Needed: the link that carries torque from a robot's bend reducer to its tool head. Heights run outward along the bend axis from the wrist centre; the head lies forward.

- Reducer output: 62 across, face at 97; eight M6 threads on a 46 circle, first at 22.5°; 6 mm dowel 16 forward of the axis.
- Fixed reducer case: 104 across up to 82, screw heads to 87, then 80 across up to 94. It must not be touched.
- Head: face at 76; M6 threads 79 and 103 forward, 14 either side; 6 mm dowel at 91 forward.
- Zero gauge: its pin feels a V notch 61.5 behind the axis, at height 88. The gauge's fixed lug begins 64 behind.
- Small cover at the front: two M4 screws, 13 apart, at height 86, on a flat 110.5 forward.
- Peak torque 150 N m, swing ±130°.
- Coolant splash; 1,500 a year.

The torque must pass over a fixed case that stands in the way, so the cheek is a cup with an arm. The cup's bore, 108 mm at its floor and slightly wider at its mouth, clears the 104 mm case flange by about 2.5 mm all round. Its outer radius of 62 mm passes the gauge lug with just under 2 mm.

A cup that is open on one side draws straight from a metal mould, so I choose gravity die casting in A356. Only the joint faces, pilot, holes, notch and front flat are milled. The wall is about 7 mm.

The hub has a 2 mm pilot on the output and 6 mm of metal under the screw heads. At 150 N m, eight M6 screws at 23 mm radius carry 0.8 kN each, which needs about 5.4 kN of clamp at a friction of 0.15. The milled ring round the pilot clears the case's nose by 1 mm.

At the arm, 91 mm out, the force is only 1.65 kN. Four M6 screws grip 13 mm there, with one dowel to set the place.

CAD program (CadQuery, mm):

```python
"""Fork cheek. The origin is the wrist centre; Y runs outward along the bend axis (axis 5, or A5), so the brief's heights are Y, and X runs forward."""

import math
import cadquery as cq

STOCK = 3  # sets how far the cutters run over; this casting's foot has 2 to mill off
LEAD_IN = 0.5
SLIP = 0.04  # play of a pilot in its bore
CLEARANCE = 6.6
COUNTERBORE = 11
DOWEL_D, DOWEL_HOLE = 6, 9
BEND_DOWEL_PCD = 32  # the dowel of axis 5 stands inside the ring of screw heads
PILOT = 3  # the reducer's output stands this far out of its case; the cheek's pilot is 1 less deep
UNIT_BODY, UNIT_FACE, UNIT_OUTPUT = 80, 25, 62
OUT_PCD, OUT_COUNT = 46, 8
NOTCH_ANGLE, NOTCH_DEPTH, NOTCH_LENGTH = 120, 1.2, 8
GEAR_CASE_SEAT = 72
GAUGE_Y, GAUGE_FACE = 88, 61.5
FORK_RIGHT = 76
BRIDGE = (70, 112, 48)
CHEEK_R, CHEEK_BORE, CHEEK_ARM, CHEEK_CROWN = 62, 108, 98, 110

BRIDGE_X = sum(BRIDGE[:2]) / 2
A5_OUTPUT = GEAR_CASE_SEAT + UNIT_FACE
GRIP_HUB, GRIP_ARM = 6, 13
NOSE_SCREWS = 13
CHEEK_NOSE = (BRIDGE[1] - 1.5, FORK_RIGHT + 10, 0)


def spun(points, blends=()):
    """A body of revolution about Y from (radius, height) corners; blends are (corner's number, radius)."""
    section = cq.Sketch().polygon([*points, points[0]])
    for k, radius in blends:
        corner = cq.selectors.NearestToPointSelector((*points[k], 0))
        section = section.reset().vertices(corner).fillet(radius)
    return cq.Workplane("XY").placeSketch(section.reset()).revolve(360, (0, 0, 0), (0, 1, 0))


def blind_hole(d, depth, core, deep):
    """A finished hole over a deeper drilled one, running along +Y from the origin."""
    tip = core / 2 * math.tan(math.radians(20))
    return spun([(0, 0), (d / 2, 0), (d / 2, depth), (core / 2, depth), (core / 2, deep), (0, deep + tip)])


def polar(x, y, r, angle):
    return x + r * math.cos(angle), y + r * math.sin(angle)


def nose_outline(height, inset):
    """The outline round the hub's lobe and the two corners of the nose."""
    hub_x, hub_r = 20, 38
    x, z, r = BRIDGE[1] - 8, BRIDGE[2] / 2 - 7, 8
    a = math.atan2(z, x - hub_x) + math.acos((hub_r - r) / math.hypot(x - hub_x, z))
    hub_r, r = hub_r - inset, r - inset
    return (
        cq.Workplane("XZ", origin=(0, height, 0))
        .moveTo(*polar(hub_x, 0, hub_r, a))
        .threePointArc((hub_x - hub_r, 0), polar(hub_x, 0, hub_r, -a))
        .lineTo(*polar(x, -z, r, -a))
        .threePointArc(polar(x, -z, r, -a / 2), (x + r, -z))
        .lineTo(x + r, z)
        .threePointArc(polar(x, z, r, a / 2), polar(x, z, r, a))
        .close()
        .val()
    )


# casting
foot, ceiling = FORK_RIGHT - 2, A5_OUTPUT - PILOT - 1
hub = spun(
    [(0, foot), (CHEEK_R, foot), (CHEEK_R - 1, CHEEK_ARM + 4), (CHEEK_R / 2, CHEEK_CROWN), (0, CHEEK_CROWN)],
    blends=[(2, 10), (3, 60)],
)
levels = [(foot, 0), (CHEEK_ARM - 3, 0.8), (CHEEK_ARM, 3.5)]
arm = cq.Solid.makeLoft([nose_outline(height, inset) for height, inset in levels], True)
hollow = spun(
    [(0, foot), (CHEEK_BORE / 2 + 1, foot), (CHEEK_BORE / 2, ceiling), (0, ceiling)],
    blends=[(2, 4)],
)
cheek = hub.union(cq.Workplane(obj=arm)).cut(hollow)

# inner face
cheek = cheek.cut(
    cq.Workplane("XZ", origin=(25, FORK_RIGHT, 0)).rect(186, 2 * CHEEK_R + 10).extrude(2 * STOCK)
)

# hub face and pilot
hub_face = A5_OUTPUT - (PILOT - 1)
hub_r, pilot_r = (UNIT_BODY + 4) / 2, (UNIT_OUTPUT + SLIP) / 2
cheek = cheek.cut(
    spun([
        (0, hub_face - 3),
        (hub_r, hub_face - 3),
        (hub_r, hub_face),
        (pilot_r + LEAD_IN, hub_face),
        (pilot_r, hub_face + LEAD_IN),
        (pilot_r, A5_OUTPUT),
        (0, A5_OUTPUT),
    ])
)

# A5 screw holes and hub counterbores
cheek = (
    cheek.copyWorkplane(cq.Workplane("ZX", origin=(0, A5_OUTPUT + GRIP_HUB + 9, 0)))
    .polarArray(OUT_PCD / 2, 180 / OUT_COUNT, 360, OUT_COUNT)
    .cboreHole(CLEARANCE, COUNTERBORE, 9)
)

# arm screw holes and counterbores
cheek = (
    cheek.copyWorkplane(cq.Workplane("ZX", origin=(BRIDGE_X, FORK_RIGHT + GRIP_ARM + 11, 0)))
    .rarray(28, 24, 2, 2)
    .cboreHole(CLEARANCE, COUNTERBORE, 11)
)

# A5 dowel hole and arm dowel hole
dowel_hole = blind_hole(DOWEL_D + 0.02, DOWEL_HOLE, DOWEL_D - 0.2, DOWEL_HOLE + 1)
cheek = cheek.cut(dowel_hole.translate((BEND_DOWEL_PCD / 2, A5_OUTPUT, 0)))
cheek = cheek.cut(dowel_hole.translate((BRIDGE_X, FORK_RIGHT, 0)))

# A5 notch
flare = math.tan(math.radians(NOTCH_ANGLE / 2))
low, high = 0.02, NOTCH_DEPTH + 0.5
notch = (
    cq.Workplane(cq.Plane(origin=(-GAUGE_FACE, GAUGE_Y, 0), xDir=(0, 1, 0), normal=(-1, 0, 0)))
    .workplane(offset=low - NOTCH_DEPTH)
    .slot2D(NOTCH_LENGTH + 2 * low * flare, 2 * low * flare)
    .workplane(offset=high - low)
    .slot2D(NOTCH_LENGTH + 2 * high * flare, 2 * high * flare)
    .loft(ruled=True)
)
cheek = cheek.cut(notch)

# nose face
cheek = cheek.cut(cq.Workplane("YZ", origin=CHEEK_NOSE).rect(30, 60).extrude(STOCK))

# nose threads
thread = blind_hole(4, 8, 3.3, 8 + 2 * 0.7).rotate((0, 0, 0), (0, 0, 1), 90).translate(CHEEK_NOSE)
for side in (1, -1):
    cheek = cheek.cut(thread.translate((0, 0, side * NOSE_SCREWS / 2)))

result = cheek
```
